This insulator brings a 10 kV conductor through the cover of an outdoor oil-filled transformer. Heights are from the cover's top.

- Cover hole 74 mm; a ring gasket, 71 to 90 mm across, is squeezed to 3 mm.
- Three clamps at 90°, 210° and 330° press down at height 21, from radius 36 outward, with noses 18 mm wide that reach up to height 28. They must also stop it turning.
- A 12 mm stem runs through. At height 245 it is sealed by a rubber cone, 24 mm across narrowing to 18 in 6 mm. A cap with a 42 mm inside skirt fits over the top.
- A 4 mm pin, 45 mm long, crosses the stem at -47 and must be kept from turning.
- A stem guide with a 29 mm spigot enters from below at -58.
- Oil fills the inside up to the cone.
- Creepage from head to clamps at least 300 mm, in rain.
- 3,000 a year.

Rain, oil and 10 kV together call for glazed porcelain. It is turned as clay, glazed and fired, so the shape is round except for a few simple cuts.

Four sheds, 116 mm across on a 64 mm body, lengthen the surface path: 217 mm of height plus about 40 mm a shed gives some 377 mm. They are 40 mm apart, and thicken from 7.5 mm at the rim to 15 mm at the body. Each rim hangs 1 mm low, so water drips off.

The 32 mm bore leaves 10 mm of oil round the stem and takes the guide's spigot. It narrows to 14 mm below the cone's seat. The neck is 40 mm, to pass inside the cap's skirt.

The 100 mm flange covers the gasket. Three flats in its top, 22 mm wide and 2 mm deep, take the clamp noses and stop rotation. The 70 mm tail clears the cover hole by 2 mm all round. A slot across its end, 5.5 mm wide and 18 mm deep, holds the stem's pin.

The model, in build123d:

```python
"""HV porcelain."""

from build123d import *

SEAT_GAP = 3  # the squeezed gasket between cover and flange
HV_FLANGE_D = 100
HV_FLANGE_TOP = 23
HV_BODY_D = 64
HV_NECK_D, HV_NECK_Z = 40, 234
HV_TOP = 245
SHEDS = 4
SHED_D = 116
SHED_PITCH = 40
SHED_Z, SHED_ROOT, SHED_TIP = 90, 15, 7.5  # the lowest shed's underside; a shed's thickness at the body and at its rim
HV_TAIL_D = 70
HV_TAIL = 58
HV_TAIL_END_D, HV_TAIL_KNEE = 60, 15
HV_BORE = 32
HV_BORE_TOP, HV_THROAT_Z = 205, 220
STEM = 12  # stud M12
TAIL_SLOT_W, TAIL_SLOT_H = 5.5, 18  # the stem's cross pin lies in this slot across the tail
CONE_D = 24  # rubber cone round each stem
CONE_TIP_D = {12: 18, 16: 20}  # by the shank
CONE_H = 6
PORCELAIN_PLAY = 2
CLAW_NOSE_W = 18
CLAW_ANGLES = (90, 210, 330)
CLAW_NOSE_R, CLAW_SEAT_Z = HV_BODY_D / 2 + 4, HV_FLANGE_TOP - 2


def outline(points, plane=Plane.XY):
    """A closed sketch through the points; a third number rounds that corner."""
    with BuildSketch(plane) as sketch:
        with BuildLine():
            Polyline([point[:2] for point in points], close=True)
        make_face()
        for u, v, *radius in points:
            if radius:
                fillet(sketch.vertices().sort_by_distance((u, v, 0))[0], radius[0])
    return sketch.sketch


def cone_seat(top, shank):
    """The end of a porcelain's profile: from its top face down the seat of the rubber cone to the bore."""
    return [(CONE_D / 2, top), (CONE_TIP_D[shank] / 2, top - CONE_H), ((shank + PORCELAIN_PLAY) / 2, top - CONE_H)]


body, tip, tail, flange, neck, drip = HV_BODY_D / 2, SHED_D / 2, HV_TAIL_D / 2, HV_FLANGE_D / 2, HV_NECK_D / 2, 1
profile = [(HV_BORE / 2, -HV_TAIL), (HV_TAIL_END_D / 2, -HV_TAIL, 4), (tail, -HV_TAIL_KNEE), (tail, SEAT_GAP)]
profile += [(flange, SEAT_GAP, 3), (flange, HV_FLANGE_TOP, 6), (body, HV_FLANGE_TOP, 3)]
for i in range(SHEDS):
    z = SHED_Z + i * SHED_PITCH
    profile += [(body, z, 4), (tip, z - drip, 3.5), (tip, z - drip + SHED_TIP, 4)]
    profile += [(body, z + SHED_ROOT, 5)] if i < SHEDS - 1 else [(body - 2, z + SHED_ROOT + 1, 10), (neck, HV_NECK_Z, 5)]
profile += [(neck, HV_TOP, 2), *cone_seat(HV_TOP, STEM), ((STEM + PORCELAIN_PLAY) / 2, HV_THROAT_Z), (HV_BORE / 2, HV_BORE_TOP)]
with BuildPart() as piece:
    revolve(outline(profile, Plane.XZ))
    # Seats for the claws keep it from turning
    with BuildSketch(Plane.XY.offset(CLAW_SEAT_Z)), PolarLocations(CLAW_NOSE_R - 0.5, len(CLAW_ANGLES), CLAW_ANGLES[0]):
        Rectangle(flange, CLAW_NOSE_W + 4, align=(Align.MIN, Align.CENTER))
    extrude(amount=HV_FLANGE_TOP - CLAW_SEAT_Z, mode=Mode.SUBTRACT)
    with BuildSketch(Plane.YZ), Locations((0, -HV_TAIL)):
        SlotOverall(2 * TAIL_SLOT_H, TAIL_SLOT_W, rotation=90)
    extrude(amount=tail, both=True, mode=Mode.SUBTRACT)

result = piece.part
```
